Each tail panel of a drone slides into the fuselage on a carbon rod of its own and is then held by a pin that stays in the fuselage. In the fuselage there is a blind hole of 6.2 mm, 23 mm deep from the root face; in the panel a 6.1 mm bore. The panel's M5 cone-point screw, with a 90° point cut flat to 1.25 mm, crosses the pin's axis 30 mm outside that face and stops with its tip 2.1 mm from the axis. Tightening it should pull the panel inward against its stop. The rod takes the bending from the panel's 42 N. It's used outdoors and rigged often; 800 pins a year.

The screw has to pull as well as hold, so I don't give it a plain cross hole. A groove is turned round the pin, 3.6 mm at its neck, with a 45° flank on the outer side. The screw's cone lands on that flank 0.3 mm before its tip would touch the neck, and wedges the panel inward. The groove runs all round, so the pin can be set at any angle.

A steel cone would soon dent aluminium, so the pin is 42CrMo4, turned from 6 mm bar and zinc-plated against rust. It is 60 mm long: 23 in the fuselage and 37 outside, which leaves 7 mm beyond the screw. Two grooves near the inner end, 2 mm wide and 0.5 mm deep, key it into its glue. Both ends are chamfered by 0.8 mm.

The model, in build123d:

```python
"""Tail lock pin."""

from build123d import *

def rounded(corners):
    """A face with straight sides through corners (u, v) or (u, v, radius)."""
    with BuildSketch() as sketch:
        with BuildLine():
            Polyline(*[c[:2] for c in corners], close=True)
        make_face()
        for c in corners:
            if len(c) > 2 and c[2]:
                fillet(sketch.vertices().sort_by_distance((c[0], c[1], 0))[0], c[2])
    face = sketch.sketch.face()
    return face if face.normal_at().Z > 0 else -face


PIN_D = 6
LOCK_SCREW = (6, 1.25, 0.3)
LOCK_NECK, LOCK_TIP, LOCK_GROOVE = 3.6, 7, 2.5  # the pin's tip lies beyond the screw, its groove begins before it
TAIL_PIN = 60
GLUE_GROOVES = (5, 2, (4, 10))


def lock_tip():
    """A lock pin's half section from its tip at z = 0. The screw's cone bears on the groove's flank, and so draws the panel home."""
    r, neck, (_, flat, room) = PIN_D / 2, LOCK_NECK / 2, LOCK_SCREW
    foot = flat / 2 - room - LOCK_TIP
    return [(0, 0), (r - 0.8, 0), (r, -0.8), (r, foot + r - neck), (neck, foot), (neck, -LOCK_TIP - LOCK_GROOVE), (r, -LOCK_TIP - LOCK_GROOVE)]


def turned(profile):
    """A solid about z from its half section (radius, z)."""
    with BuildPart() as piece:
        revolve(Plane.XZ * rounded(profile), Axis.Z)
    return piece.part


(neck, width, places), r = GLUE_GROOVES, PIN_D / 2
grooves = [(radius, at + along - TAIL_PIN) for at in places[::-1] for radius, along in ((r, width), (neck / 2, width), (neck / 2, 0), (r, 0))]

result = turned(lock_tip() + grooves + [(r, 0.8 - TAIL_PIN), (r - 0.8, -TAIL_PIN), (0, -TAIL_PIN)])
```
